Two folding handles lift a full cassette (117 N) through this piece, which spans its side walls. In mm from the piece's middle (x across the cassette, y along its depth) and its underside (z), the walls stand at x ±186, and each sends two M5 screws 10.3 deep at y ±29, z 6; each handle is a U of 8 mm rod with legs at y ±43.5, turns on 3 × 24 pins at x ±60, z 7, ends 6 beyond them, and folds outward until its cross bar lies 94 from them. Nothing may stand above z 13.5, where the next cassette sits, fingers must be able to grasp each folded bar, and the raised handles lean at 53° and pull 73 N each, to be borne three times over; 600 a year, at 15 to 60 °C, wiped with water.

The handles have to disappear into the piece, so I mill it from 6063-T6 flat bar, 372 × 106 × 12 mm, and anodise it. A recess 9 mm deep leaves a 3 mm floor, and the folded rods end at z 11.

Two islands, 19 mm wide, stand inside the legs. Each pin is held on both sides of its leg, by 3.5 mm of outer wall and 9.5 mm of island. The holes run on through the islands, so a pin can be driven out into the middle. Floor openings of 20 × 10 mm let the rod ends swing down.

The cross bar lies between the islands' ends at x 140 and the screw blocks at x 168. Fingers reach it along the middle, which is open 39 mm wide. The blocks are 18 mm long, for M5 threads 12 mm deep.

Beside the blocks the floor alone, with clamped ends, sees 58.5 × (126 × 246 / 372 − 18) / 159 = 24 MPa, far below a third of the alloy's yield.

The model, in build123d:

```python
"""Bridge."""

from build123d import *

INNER_SPAN = 372  # length, from side wall to side wall
PRESS = 0.02  # interference of the dowels
TAP_DRILL = {2.5: 2.05, 3: 2.5, 4: 3.3, 5: 4.2}
RUN_OUT = 3  # tap drill beyond the thread
BRIDGE_W, BRIDGE_T, BRIDGE_FLOOR, BRIDGE_WALL = 106, 12, 3, 3.5
BRIDGE_SCREWS = 58
BRIDGE_THREAD = 12
ISLAND_L, ISLAND_W, BLOCK_L, BLOCK_R = 280, 19, 18, 2
TAIL_SLOT = (20, 10)  # floor openings for the handles' tails
ROD_D = 8
HANDLE_W = 87
HINGE_X = 60
HINGE_Z = BRIDGE_FLOOR + ROD_D / 2
HINGE_PIN_D = 3
HINGE_BORE_L = (BRIDGE_W - BRIDGE_SCREWS + ISLAND_W) / 2  # through wall and island, so that a pin can be driven out
STANDING = (Align.CENTER, Align.CENTER, Align.MIN)


def pair(middle, apart):
    return middle - apart / 2, middle + apart / 2


def facing(normal, *points):
    """Places on a face with this outward normal, for holes."""
    return Locations(*[Plane(point, z_dir=normal) for point in points])


def tapped_hole(d, depth):
    Hole(d / 2, depth)
    Hole(TAP_DRILL[d] / 2, depth + RUN_OUT)


with BuildPart() as bridge:
    Box(INNER_SPAN, BRIDGE_W, BRIDGE_T, align=STANDING)
    with BuildSketch(Plane.XY.offset(BRIDGE_FLOOR)):  # recess round two islands and four screw blocks
        Rectangle(INNER_SPAN, BRIDGE_W - 2 * BRIDGE_WALL)
        with GridLocations(0, BRIDGE_SCREWS, 1, 2):
            RectangleRounded(ISLAND_L, ISLAND_W, BLOCK_R, mode=Mode.SUBTRACT)
        with GridLocations(INNER_SPAN, BRIDGE_SCREWS, 2, 2):
            RectangleRounded(2 * BLOCK_L, ISLAND_W, BLOCK_R, mode=Mode.SUBTRACT)
    extrude(amount=BRIDGE_T, mode=Mode.SUBTRACT)
    with BuildSketch():
        with GridLocations(2 * HINGE_X, HANDLE_W, 2, 2):
            SlotOverall(*TAIL_SLOT)
    extrude(amount=BRIDGE_FLOOR, mode=Mode.SUBTRACT)
    for s in (-1, 1):
        with facing((s, 0, 0), *[(s * INNER_SPAN / 2, y, BRIDGE_T / 2) for y in pair(0, BRIDGE_SCREWS)]):
            tapped_hole(5, BRIDGE_THREAD)
        with facing((0, s, 0), *[(x, s * BRIDGE_W / 2, HINGE_Z) for x in (-HINGE_X, HINGE_X)]):
            Hole((HINGE_PIN_D - PRESS) / 2, HINGE_BORE_L)

result = bridge.part
```
